- Job: takes the drive of a walking toy from a pinion on the waist axis to a layshaft in the torso.
- Datum: outer face of the torso's side wall; distances run outward.
- Driving pinion: nylon, 9 teeth, module 0.5, 20 degrees, profile shift +0.4, between 4.8 and 8.4 mm. Centre distance 11.18 mm.
- Layshaft: 2 mm steel, ending at 8.1 mm, knurled over its last 5.1 mm. The wheel turns with it and keeps it from sliding inward.
- Reduction: 4 to 1.
- A fixed hip cheek fills 3.0 to 4.6 mm, with a round edge 7.5 mm from the pinion's axis. The torso swings round that axis.
- Another wheel turns from 8.4 mm outward.
- Torque: 12 mN m running, 48 mN m if the motor stalls.
- Greased, indoors. 60,000 a year.

Four to one on nine teeth gives 36 teeth. I mould the wheel in acetal, which runs well on a nylon pinion and needs no cutting at this volume. A profile shift of −0.4 matches the pinion's +0.4.

The teeth are 1.5 mm wide and lie from 6.6 to 8.1 mm, which leaves 0.3 mm to the next wheel. At stall the tooth force is 48/9 = 5.3 N. With a form factor of about 0.33 the root sees 5.3/(1.5 × 0.5 × 0.33) = 21 MPa, well within acetal's strength.

A hub 6.4 mm long reaches back to 0.2 mm from the torso wall and stops the shaft from sliding in. It has to pass the hip cheek, where 11.18 − 7.5 leaves a radius of 3.68 mm. At 6 mm across it clears by about 0.7 mm. The bore is 1.97 mm, a press fit on the knurl, with a lead-in at both ends.

CAD program (CadQuery, mm):

```python
"""Second wheel. z = 0 is the inner face of its teeth, 6.6 mm from the torso's side wall, and z runs outward.
SECOND_X and LOWER_BOX are measured from the toy's middle."""

import math
import cadquery as cq

DRAFT = 1.0
PLAY = 0.2  # between the hub's end and the torso's side wall
PRESS = 0.03  # round bores on knurled shafts, on the diameter
LEAD_IN = 0.3
MODULE, PRESSURE, BACKLASH, PROFILE_SHIFT = 0.5, 20.0, 0.08, 0.4
SECOND = 36
FACE = 1.5
SHAFT_D = 2.0


def cos(a): return math.cos(math.radians(a))


def sin(a): return math.sin(math.radians(a))


def tan(a): return math.tan(math.radians(a))


def polar(r, a): return r * cos(a), r * sin(a)


SECOND_X = 13.3
LOWER_BOX = (-15.6, 6.7)
LONG_HUB_D = 6.0  # of the hub, at the teeth


def toothed(teeth, shift, addendum=1.0, dedendum=1.25):
    """An involute gear's outline, with a tooth on the x axis."""
    pitch = MODULE * teeth / 2
    base, tip, root = pitch * cos(PRESSURE), pitch + MODULE * (addendum + shift), pitch - MODULE * (dedendum - shift)
    involute = lambda a: math.degrees(tan(a)) - a
    at_pitch = math.degrees((MODULE * (math.pi / 2 + 2 * shift * tan(PRESSURE)) - BACKLASH) / (2 * pitch))
    half = lambda r: at_pitch + involute(PRESSURE) - involute(math.degrees(math.acos(min(base / r, 1))))
    middle = (base + tip) / 2
    outline = cq.Workplane("XY").moveTo(*polar(base, -half(base)))
    for k in range(teeth):
        a, b = 360 * k / teeth, 360 * (k + 1) / teeth
        outline = (
            outline
            .threePointArc(polar(middle, a - half(middle)), polar(tip, a - half(tip)))
            .lineTo(*polar(tip, a + half(tip)))
            .threePointArc(polar(middle, a + half(middle)), polar(base, a + half(base)))
            .lineTo(*polar(root, a + half(base)))
            .lineTo(*polar(root, b - half(base)))
        )
        if k < teeth - 1:
            outline = outline.lineTo(*polar(base, b - half(base)))
    return outline.close()


def turned(points):
    """A profile of (radius, z) points, revolved about z."""
    return cq.Workplane("XZ").polyline(points).close().revolve(360, (0, 0), (0, 1))


def bore(d, z0, z1):
    """A hole along z with a lead-in at both ends."""
    r, c = d / 2, LEAD_IN
    return turned([(0, z0), (r + c / 2, z0), (r, z0 + c), (r, z1 - c), (r + c / 2, z1), (0, z1)])


hub = LOWER_BOX[1] + PLAY - SECOND_X
hub_r = LONG_HUB_D / 2

result = (
    toothed(SECOND, -PROFILE_SHIFT)
    .extrude(FACE)
    .union(turned([(0, 0), (hub_r, 0), (hub_r + hub * tan(DRAFT), hub), (0, hub)]))
    .cut(bore(SHAFT_D - PRESS, hub, FACE))
)
```
